- Front half of a toy rabbit's head, with muzzle, nose, eye sockets and mouth; 200,000 a year.
- Datum: x to the rabbit's left, y up from the floor, z forward from the seam with the rear half.
- The seam's outline runs from y = 97 to 172.5 and is 79 mm wide at y = 116. The rear half has a rebate 0.6 mm in from the outline and 0.95 deep.
- Four 2.3 × 10 tapping screws come from behind at (±19, 153) and (±21, 122). Ear lugs (upper pair) and tubes (lower pair) end at z = 2.8, with 4.15 mm holes.
- Ear roots cross the upper corners from about x = 15 outward, down to y = 158.
- The head turns on an upright neck at z = −13: a groove 2.4 mm high at y = 111.5, 18.2 across at its floor, with an O-ring of 1.5 mm cord. Below the groove the neck widens, to about 24 mm from its axis at the head's lower edge, and the head must clear it through 45° each way.
- It must survive a fall from a table on its nose, 350 g from 0.85 m.

A fall on the nose brings 0.35 × 9.81 × 0.85 = 2.9 J, which calls for a tough plastic. This is ABS, injection moulded with a 1.3 mm wall that follows the larger features inside and out. The small ones, if solid, would measure 4.2 mm at the teeth, about 3 mm at the nose and 5 mm in the bosses beyond z = 13, and the face would show sink marks. So the nose, and the teeth above the floor at y = 111.5, are cored from behind to 1.3 mm (0.9 under the groove between the teeth), and the pilots run on to 1.5 mm from the outer face. Their core pins are up to about 25 mm long, and keyed, as their tips follow the face. Held at one end, and only 1.9 mm across at the root and 1.4 at the tip of the longest, they may bend under the melt. The bosses' walls, still up to 2 mm thick, may leave faint rings. The floor, which its draft thickens to 2.8 mm at the face, bars the core from the teeth's lower ends, which stay 4.2 mm thick, and will leave a sink line there and beside the mouth. It can't be thinned toward the face, as the core draws backward, so the face needs a matt texture; the first shots must show whether that hides the line and the rings, and whether the pilots come out straight. Muzzle, sockets, mouth and teeth all face forward, so the shell draws along z without slides.

A 2 mm floor reaches back to the neck's axis and forms half of the collar that runs in the groove. Its radius of 10.44 mm leaves 1.34 mm for the 1.5 mm cord, an 11% squeeze that gives the head its friction.

Four bosses with 1.9 mm pilots end at z = 2.8. The upper two clamp the ear lugs, so the same screws hold head and ears. Spigots of 4 mm, 0.8 long, enter the holes and set the halves on each other. A 0.8 mm lip, 0.7 inside the outline, fits the rebate and keeps the seam flush.

The model, in CadQuery:

```python
"""Face shell."""

import math
import cadquery as cq

WALL = 1.3  # shells
THIN = 1.2  # floor toward the cheeks
DRAFT = 0.6
ROOT = 0.4
PLAY = 0.15
LIP_LAND, LIP_PLAY, LIP_HIGH = 0.6, 0.1, 0.8  # stepped lip in the seams of torso and head
PILOT = 1.9
BOSS_D, TUBE_D, SPIGOT_D = 5.2, 7.4, 4.0
COLLAR_Z = 111.5
NECK_OPENING = 24.8
COLLAR_R = 10.44
COLLAR_HALF, COLLAR_THICK = 19, 2
SEAM = 13  # ahead of the neck's axis
HEAD = [(0, 97), (17, 99.5), (32, 105), (39.5, 116), (38.5, 128), (32.5, 143), (28, 159), (16, 169), (0, 172.5)]
FACE_POLE, FACE_DEEP = (0, 126.5), 26
FACE_RELIEF = [  # middle, half sizes, rise, squareness
    ((0, 126), (12.5, 10), 12.5, 1.6),  # muzzle
    ((0, 137), (7, 6), 1.5, 1),  # bridge of the nose
    ((0, 153), (15, 15), 4.5, 1),  # forehead
    ((0, 106), (13, 10), 6, 1),  # chin
    ((28, 118), (12, 13), 5, 1),  # cheek
    ((23, 127), (11, 5), 2.5, 1),  # cheekbone
    ((16, 140), (12, 8), -2.5, 1),  # eye socket
    ((13, 147), (7.5, 8), 1.2, 2),  # eye
    ((16, 113), (5, 5), -1, 1),  # dimple
]
PHILTRUM = ((0, 120.5), (0.9, 5), -0.45, 1)
NOSE = [(0, 125.6), (2.9, 126.8), (4.5, 129.8), (3, 132), (0, 132.4)]
NOSE_POLE, NOSE_ROOT, NOSE_HIGH = (0, 129), 33, 7.6
MOUTH = [(0, 107), (4.8, 108.6), (7.8, 113), (8.4, 117.3), (4.5, 117.3), (0, 116.6)]
MOUTH_FLOOR = 25
TOOTH_WIDE, TOOTH_LOW, TOOTH_HIGH = 5.6, 109.2, 2.9
EAR_SCREW, CHEEK_SCREW = (19, 153), (21, 122)
EAR = [(15.3, 161.5), (19.7, 158.3), (27, 160.8), (35.7, 167.3), (41, 175.7), (47, 186.7), (50, 194.5), (47.7, 198.5), (41.5, 199.8), (28.7, 197),
       (17.8, 187.8), (13.4, 174)]
EAR_POLE, EAR_AHEAD, EAR_LEAN = (31, 180), 5.5, 0.12
INSERT_PROUD = 3.6
EAR_LUG = (0.3, 2.8)


def slope(angle):
    return math.tan(math.radians(angle))


def group(shapes):
    """Several shapes on one stack, to add or cut together."""
    return cq.Workplane("XY").newObject(shapes)


def post(at, z0, z1, d, draft=DRAFT):
    """A round post or hole, d across at z0, that widens by the draft toward z1."""
    long = abs(z1 - z0)
    start, way = cq.Vector(*at, z0), cq.Vector(0, 0, z1 - z0)
    if draft:
        return cq.Solid.makeCone(d / 2, d / 2 + long * slope(draft), long, start, way)
    return cq.Solid.makeCylinder(d / 2, long, start, way)


def rib(xs, ys, z0, z1, draft=DRAFT):
    """A rib or slot, of these limits at z0, that widens by the draft toward z1."""
    wide, deep = abs(xs[1] - xs[0]), abs(ys[1] - ys[0])
    grow = abs(z1 - z0) * slope(draft)
    return (
        cq.Workplane("XY", origin=(sum(xs) / 2, sum(ys) / 2, z0))
        .rect(wide, deep)
        .workplane(offset=z1 - z0)
        .rect(wide + 2 * grow, deep + 2 * grow)
        .loft(ruled=True)
        .val()
    )


def pilot(at, z0, z1):
    """The cored hole for a tapping screw that enters at z0."""
    return post(at, z0, z1, PILOT, -DRAFT)


def boss_roots(shape, places, beyond):
    """Where the bosses at these places meet the inside of a shell, further than beyond from the seam."""
    return shape.edges().filter(
        lambda edge: edge.IsClosed()
        and edge.startPoint().z > beyond
        and min(math.dist(edge.startPoint().toTuple()[:2], at) for at in places) < TUBE_D
    )


def about(middle, half):
    return middle - half, middle + half


def both_x(half):
    return [*half, *[(-x, y) for x, y in half[-2:0:-1]]]


def loop(points):
    """A smooth closed wire through the points."""
    return cq.Wire.assembleEdges([cq.Edge.makeSpline(points, periodic=True, parameters=list(range(len(points) + 1)))])


def outline(points, count, grow=0.0):
    """Evenly spaced points on the smooth closed curve through the given ones (anticlockwise), moved outward by grow."""
    laps = cq.Edge.makeSpline([cq.Vector(p) for p in points * 3], periodic=True)  # the middle lap has no kink where it closes
    return [laps.positionAt(t) + laps.tangentAt(t).cross(cq.Vector(0, 0, grow)) for t in ((1 + k / count) / 3 for k in range(count))]


def prism(points, z0, z1, grow=0.0, draft=DRAFT):
    """A drafted prism on a smooth outline."""
    levels = (z0, grow), (z1, grow + abs(z1 - z0) * slope(draft))
    return cq.Solid.makeLoft([loop([p + cq.Vector(0, 0, z) for p in outline(points, 48, g)]) for z, g in levels], True)


def quarter(wide, high, fullness, steps):
    """(out, up) at evenly spaced steps, 0 to 1, along a quarter of a full oval that leans in for draft."""
    fine = [(abs(math.cos(t)) ** (2 / fullness), math.sin(t) ** (2 / fullness)) for t in (k * math.pi / 400 for k in range(201))]
    run = [0.0]
    for a, b in zip(fine, fine[1:]):
        run.append(run[-1] + math.hypot((b[0] - a[0]) * wide, (b[1] - a[1]) * high))
    spots = []
    for step in steps:
        k = min(sum(r <= step * run[-1] for r in run), 200) - 1
        t = (step * run[-1] - run[k]) / (run[k + 1] - run[k])
        out, up = (a + (b - a) * t for a, b in zip(fine[k], fine[k + 1]))
        spots.append((out * (1 - 0.025 * up * min(high / wide, 1)), up))
    return spots


def dome(rim, pole, high, fullness, wall=0.0, foot=0.0, relief=(), round_off=0.0, grow=0.0, rings=14, count=40, place=lambda p: p):
    """A solid that rises from a smooth rim to a pole, lofted through rings; relief swells or dents it.
    With wall: the room inside. It reaches foot below Z = 0."""
    pole = cq.Vector(pole)
    spokes = [p - pole for p in outline(rim, count, grow)]
    mean = sum(s.Length for s in spokes) / count

    def point(spoke, out, up):
        p = pole + spoke * (out * (1 + round_off * (1 - out) * (mean / spoke.Length - 1)))
        swell = sum(rise * math.exp(-((((p.x - x) / a) ** 2 + ((p.y - y) / b) ** 2) ** power)) for (x, y), (a, b), rise, power in relief)
        return cq.Vector(p.x, p.y, up * (high + swell))

    grid = [[point(s, *spot) for s in spokes] for spot in quarter(mean, high, fullness, [0.97 * k / rings for k in range(rings + 1)])]
    if wall:
        grid = [[p - (ring[(i + 1) % count] - ring[i - 1]).cross(grid[min(k + 1, rings)][i] - grid[max(k - 1, 0)][i]).normalized() * wall
                 for i, p in enumerate(ring)] for k, ring in enumerate(grid)]
    top = sum(p.z for p in grid[-1]) / count
    grid[0], grid[-1] = [cq.Vector(p.x, p.y, -foot) for p in grid[0]], [cq.Vector(p.x, p.y, top) for p in grid[-1]]
    return cq.Solid.makeLoft([loop([place(p) for p in ring]) for ring in grid])


def turned(profile, at=(0, 0)):
    """A solid of revolution about an upright axis (Y) through at."""
    return (
        cq.Workplane("XY")
        .polyline(profile)
        .close()
        .revolve(360, (0, 0, 0), (0, 1, 0))
        .rotate((0, 0, 0), (0, 1, 0), 90)
        .translate((at[0], 0, at[1]))
        .val()
    )


def lip(shell, within):
    """The inner part of a shell's rim, carried past the seam."""
    rim = shell.faces("|Z").filter(lambda face: abs(face.Center().z) < 0.001)
    land = [part for face in rim.vals() for part in face.intersect(within).Faces()]
    return [cq.Solid.extrudeLinear(part, cq.Vector(0, 0, -LIP_HIGH)) for part in land]


def face_dome(wall=0.0):
    relief = FACE_RELIEF + [((-x, y), *rest) for (x, y), *rest in FACE_RELIEF if x] + ([] if wall else [PHILTRUM])
    return dome(both_x(HEAD), FACE_POLE, FACE_DEEP, 3, wall, wall / 2, relief, 0.5, rings=26, count=72)


def mouth(wall=0.0):
    return prism(both_x(MOUTH), MOUTH_FLOOR - wall, 45, wall, 1.5)


def nose(wall=0.0):
    """The nose or, with wall, the core behind it."""
    return dome(both_x(NOSE), NOSE_POLE, NOSE_HIGH - wall, 3, grow=-wall, rings=8, count=20, place=lambda p: p + cq.Vector(0, 0, NOSE_ROOT))


def teeth():
    corners = [(0.6 - TOOTH_WIDE, TOOTH_LOW), (TOOTH_WIDE - 0.6, TOOTH_LOW), (TOOTH_WIDE + 0.5, 118), (-TOOTH_WIDE - 0.5, 118)]
    front = cq.Sketch().polygon([*corners, corners[0]]).vertices("<Y").fillet(3)
    return (
        cq.Workplane("XY", origin=(0, 0, MOUTH_FLOOR - 0.5))
        .placeSketch(front)
        .extrude(TOOTH_HIGH + 0.5)
        .faces(">Z")
        .edges()
        .fillet(0.6)
        .cut(rib((-0.1, 0.1), (TOOTH_LOW - 1, 119), MOUTH_FLOOR + TOOTH_HIGH - 0.4, MOUTH_FLOOR + TOOTH_HIGH + 1, 25))
    )


def head_screws():
    return [(way * x, y) for x, y in (EAR_SCREW, CHEEK_SCREW) for way in (1, -1)]


def on_ear(p):
    """A point given from the ear's leaning rim."""
    return p + cq.Vector(0, 0, EAR_AHEAD + EAR_LEAN * (p.y - EAR_POLE[1]))


def ear_sockets():
    """The two openings for the ears, in the face."""
    socket = dome(EAR, EAR_POLE, 8 + INSERT_PROUD + 0.3, 7, grow=0.5, rings=16, place=lambda p: on_ear(p - cq.Vector(0, 0, 8)))
    return [socket, socket.mirror("YZ")]


def neck_opening():
    """The opening round the neck."""
    return turned([(0, 80), (NECK_OPENING, 80), (NECK_OPENING, COLLAR_Z - 1.6), (0, COLLAR_Z - 1.6)], (0, -SEAM))


def collar_hole():
    return turned([(0, 108), (COLLAR_R, 108), (COLLAR_R, 114), (0, 114)], (0, -SEAM))


def floored(skin, z0):
    """The room in a half of the head, less the floor, which starts at z0: thick where it runs in the neck's channel, thin toward the cheeks"""
    return (
        cq.Workplane(obj=skin)
        .cut(rib(about(0, 45), about(COLLAR_Z, THIN / 2), z0, 50))
        .edges()
        .filter(lambda edge: edge.positionAt(0.5).z > SEAM + 1 and abs(edge.positionAt(0.5).y - COLLAR_Z) < 2)
        .fillet(ROOT)
        .cut(rib(about(0, COLLAR_HALF), about(COLLAR_Z, COLLAR_THICK / 2), z0, 50))
    )


def head_seam(inset, gap):
    """A band inside the head's outline at the seam, broken at the floor of the head."""
    outer = cq.Face.makeFromWires(loop(outline(both_x(HEAD), 72, -inset)))
    inner = cq.Face.makeFromWires(loop(outline(both_x(HEAD), 72, -WALL - 0.6)))
    floor = cq.Workplane("XY", origin=(0, COLLAR_Z, 0)).box(100, gap, 1).val()
    return outer.cut(inner).cut(floor)


room = (
    floored(face_dome(WALL), -SEAM)
    .cut(mouth(WALL))
    .cut(group([post(at, -2, 45, BOSS_D - 0.4) for at in head_screws()]))
)
room = boss_roots(room, head_screws(), 10).fillet(ROOT)

inside = face_dome(WALL + 0.2)  # run on toward the face, against sink marks
pilots = [pilot(at, EAR_LUG[1] - 0.9, 35).intersect(inside) for at in head_screws()]

face = (
    cq.Workplane(obj=face_dome())
    .union(nose())
    .cut(group([*room.solids().vals(), nose(WALL), mouth()]))
    .union(teeth())
    # Core of the teeth, from above the floor to the room over the mouth
    .cut(rib(about(0, TOOTH_WIDE - WALL), (COLLAR_Z + 1.5, 120), MOUTH_FLOOR - WALL - 0.5, MOUTH_FLOOR + TOOTH_HIGH - WALL, -DRAFT))
    .union(rib((-15, 15), about(COLLAR_Z, COLLAR_THICK / 2), PLAY - SEAM, 0.5))
    .cut(group([neck_opening(), collar_hole(), *ear_sockets()]))
    .cut(group([post(at, -1, EAR_LUG[1], TUBE_D + 2, 0) for at in head_screws()]))
)
face = (
    face.union(group(lip(face, head_seam(LIP_LAND + LIP_PLAY, 4))))
    .union(group([post(at, EAR_LUG[1] + 0.5, EAR_LUG[1] - 0.8, SPIGOT_D, -DRAFT) for at in head_screws()]))
    .cut(group(pilots))
)

result = face
```
